Please design the rear wall of an RF matching box that is cooled by room air at 5 to 40 C. Take x from the outer face of the case's output side, z from its underside, and depth forwards from its rear face.

The wall stands between side walls at x = 5 and 173, and between floor and top at z = 2 and 498. M4 screws enter at 9 mm depth: through both side walls at z = 30, 140, 250, 360 and 470, and through floor and top at x = 38 and 140.

A fan with an 88 mm bore and a 37 mm hub draws air in through this wall. Its axis is at x = 86, z = 327, and its frame starts at 25 mm depth. Warm air leaves below a partition at z = 126 to 128. Two motors reach to 7 mm depth.

No opening may admit a 6 mm rod. The wall is part of the RF shield, so its joints must conduct. Quantity: 300 a year.

Air must pass this wall twice, but a 6 mm rod must not, so the vents are slots 5 mm wide. Each vent has 36 slots of 36 x 5 mm. That is 36 × 175 = 6,300 mm2, more than the fan's open ring of about 5,000 mm2, so the slots aren't the air's narrowest passage. One vent is centred at the fan's height. The other lies at z = 63, wholly below the partition, so intake and exhaust stay apart.

The wall is a shallow tray, laser-cut and bent from 2 mm aluminium 5052-H32. Flanges 18 mm deep on all four sides put the screws at mid-flange, and a 7.9 mm clinch nut there clears the bend by 1 mm. There are holes for fourteen such M4 nuts, as the sheet is too thin to tap. The corners are left open, so each flange bends freely.

A conductive conversion coat keeps the shield joined to its neighbours.

CAD program (CadQuery, mm):

```python
"""Rear panel."""

import cadquery as cq

W, H = 175, 500
T, PLATE_T = 2, 5
INSIDE = W - T - PLATE_T
MID = PLATE_T + INSIDE / 2
FLANGE, EDGE = 18, 9
ROW_Z = (30, 140, 250, 360, 470)
END_SCREW_X = (MID - 51, MID + 51)
WALL_Z = 126
VENT_SLOT, VENT_GRID = (36, 5), (40, 8, 3, 12)
NUT_HOLE = 5.4
COIL_Z = 327


def channel(across, leg, width, t=T):
    """A U with its outer face on z = 0."""
    outer = (
        cq.Workplane("XY", origin=(0, 0, -leg))
        .box(across, width, leg, centered=(True, True, False))
        .edges("|Y and >Z")
        .fillet(2 * t)
    )
    inner = (
        cq.Workplane("XY", origin=(0, 0, -leg))
        .box(across - 2 * t, width, leg - t, centered=(True, True, False))
        .edges("|Y and >Z")
        .fillet(t)
    )
    return outer.cut(inner)


def end_tray():
    sides = channel(INSIDE, FLANGE, H - 6 * T)
    ends = channel(H - 2 * T, FLANGE, INSIDE - 4 * T)
    return sides.union(ends.rotate((0, 0, 0), (0, 0, 1), 90))


panel = end_tray()

# The panel's y axis runs down the cabinet from mid-height
for z in (COIL_Z, WALL_Z / 2):
    slots = (
        cq.Workplane("XY", origin=(0, H / 2 - z, 0))
        .rarray(*VENT_GRID)
        .slot2D(*VENT_SLOT)
        .extrude(-T)
    )
    panel = panel.cut(slots)

# Nut holes through the long flanges, then the end flanges
side_holes = (
    cq.Workplane("YZ")
    .pushPoints([(H / 2 - z, -EDGE) for z in ROW_Z])
    .circle(NUT_HOLE / 2)
    .extrude(INSIDE, both=True)
)
end_holes = (
    cq.Workplane("XZ")
    .pushPoints([(x - MID, -EDGE) for x in END_SCREW_X])
    .circle(NUT_HOLE / 2)
    .extrude(H, both=True)
)

result = panel.cut(side_holes).cut(end_holes)
```
